Design the sheet from which a two-phase stepper motor's stator is stacked, 33 mm long. The stack is also the motor's outer body.

All positions are from the shaft's axis. The rotor has 50 teeth and is ground to 34.8 mm; it needs 0.1 mm of air all round. Bells at both ends centre themselves in the bore with registers of 34.99 mm. Their outline is 56 mm square, with corner notches whose walls are 18.8 mm from the axis, R2.2, for the mounting screws. Four M3 tie screws pass at (-16, 23.7) and each quarter turn.

Each phase has 120 turns of wire, 0.59 mm over its enamel, and needs about 1 mm of insulation to the steel. One step is 1.8 degrees, and at 1,000 rpm the flux alternates at 833 Hz. The sheets must hold together before the screws go in. We need 1.3 million a year.

At 833 Hz solid iron would heat up with eddy currents, so the sheet is 0.5 mm M400-50A. At 1.3 million a year it is stamped.

Eight poles stand 45° apart. Against a rotor pitch of 7.2° that is 6.25 pitches, so neighbouring poles are a quarter pitch apart, which is one 1.8° step. Each pole carries 30 turns and six teeth. The teeth stand at 6.9°, slightly finer than the rotor's, which smooths the torque.

The stems are 5.2 mm wide. Each half of the yoke carries half a stem's flux and needs 2.6 mm; it has at least 3.1 mm. The slots end 24.3 mm from the axis, which leaves room for five turns side by side and the insulation.

The bore is 35 mm, for the air gap and the registers. That is its finished size: stamped sheets don't line up within the registers' 0.01 mm of play, so they are stamped a few hundredths smaller and the stack is honed to 35 H6. The 3.4 mm screw holes sit beside the corner notches, outside the slots. Four half-sheared pegs, 2 mm across and 0.25 mm high, lock each sheet into the next. The stack's last sheet is pierced with 2 mm holes instead (`pierced = True`), as its pegs would hold the bell 0.25 mm off the stack.

The part in CadQuery (millimetres):

```python
"""Stator lamination."""

from math import cos, radians, sin, tan
import cadquery as cq

SHEET = 0.5
SQUARE, NOTCH, NOTCH_R = 56, 18.8, 2.2
GROOVE_W, GROOVE_H = 2.8, 0.6
TIE_AT = (-16, 23.7)
TIE_HOLE_D = 3.4
BORE = 35
POLES = 8
POLE_TEETH, STATOR_PITCH = 6, 6.9
GAP_W, GAP_FLOOR_W, GAP_H = 1.2, 0.7, 1
STEM_W, SLOT_BACK, SHOE_BACK, SHOE_TIP, SLOT_R = 5.2, 24.3, 19.2, (6.2, 18.3), 0.3
PEG_D = 2
PEG_TIGHT = 0.02
PEG_H = 0.25
STATOR_PEG_AT = (15.5, 23.5)


def turned(points, angle):
    """Points (x, y) or (x, y, corner radius), turned about the axis."""
    c, s = cos(radians(angle)), sin(radians(angle))
    return [(x * c - y * s, x * s + y * c, *rest) for x, y, *rest in points]


def all_round(points, count):
    return [p for k in range(count) for p in turned(points, k * 360 / count)]


def mirrored(points):
    return [(-x, y, *rest) for x, y, *rest in reversed(points)]


def outline(sketch, points):
    """Draws a closed wire through points (x, y) or (x, y, corner radius)."""
    corners = []
    for before, point, after in zip(points[-1:] + points[:-1], points, points[1:] + points[:1]):
        p = cq.Vector(*point[:2])
        if not point[2:]:
            corners.append([p])
            continue
        radius = point[2]
        u = (cq.Vector(*before[:2]) - p).normalized()
        v = (cq.Vector(*after[:2]) - p).normalized()
        half = u.getAngle(v) / 2
        reach = radius / tan(half)
        middle = p + (u + v).normalized() * (radius / sin(half) - radius)
        corners.append([p + u * reach, middle, p + v * reach])

    sketch = sketch.moveTo(corners[-1][-1].x, corners[-1][-1].y)
    for start, *arc in corners:
        sketch = sketch.lineTo(start.x, start.y)
        if arc:
            sketch = sketch.threePointArc(*[(q.x, q.y) for q in arc])
    return sketch.close()


def notched_square():
    """The body's outline, with room at each corner for the mounting screws."""
    side = SQUARE / 2
    corner = [(side, NOTCH, NOTCH_R), (NOTCH, NOTCH, NOTCH_R), (NOTCH, side, NOTCH_R)]
    groove = [(GROOVE_W / 2, side), (0, side - GROOVE_H, 1.5), (-GROOVE_W / 2, side)]
    return all_round(corner + groove, 4)


def pole_gaps():
    """The five gaps between the teeth of the top pole."""
    half = [(GAP_W / 2, BORE / 2 - 0.3), (GAP_W / 2, BORE / 2 + 0.3), (GAP_FLOOR_W / 2, BORE / 2 + GAP_H, 0.25)]
    return [turned(half + mirrored(half), (k - POLE_TEETH / 2) * STATOR_PITCH) for k in range(1, POLE_TEETH)]


def winding_slot():
    """From the top pole's shoe along its stem, and round the slot to the next pole's shoe."""
    wall = [
        (SHOE_TIP[0] * 0.85, SHOE_TIP[1] * 0.85),
        (*SHOE_TIP, SLOT_R),
        (STEM_W / 2, SHOE_BACK),
        (STEM_W / 2, SLOT_BACK),
        (SLOT_BACK * tan(radians(180 / POLES)), SLOT_BACK),
    ]
    return wall + turned(mirrored(wall[:-1]), -360 / POLES)


punches = cq.Workplane("XY")
for k in range(POLES):
    for punch in (winding_slot(), *pole_gaps()):
        punches = outline(punches, turned(punch, k * 360 / POLES))

peg_places = all_round([STATOR_PEG_AT], 4)
peg_backs = cq.Workplane("XY").pushPoints(peg_places).circle(PEG_D / 2).extrude(PEG_H)

result = (
    outline(cq.Workplane("XY"), notched_square())
    .extrude(SHEET)
    .cut(cq.Workplane("XY").circle(BORE / 2).extrude(SHEET))
    .cut(punches.extrude(SHEET))
    .cut(cq.Workplane("XY").pushPoints(all_round([TIE_AT], 4)).circle(TIE_HOLE_D / 2).extrude(SHEET))
    .union(cq.Workplane("XY").pushPoints(peg_places).circle((PEG_D + PEG_TIGHT) / 2).extrude(SHEET + PEG_H))
    .cut(peg_backs)
)
```
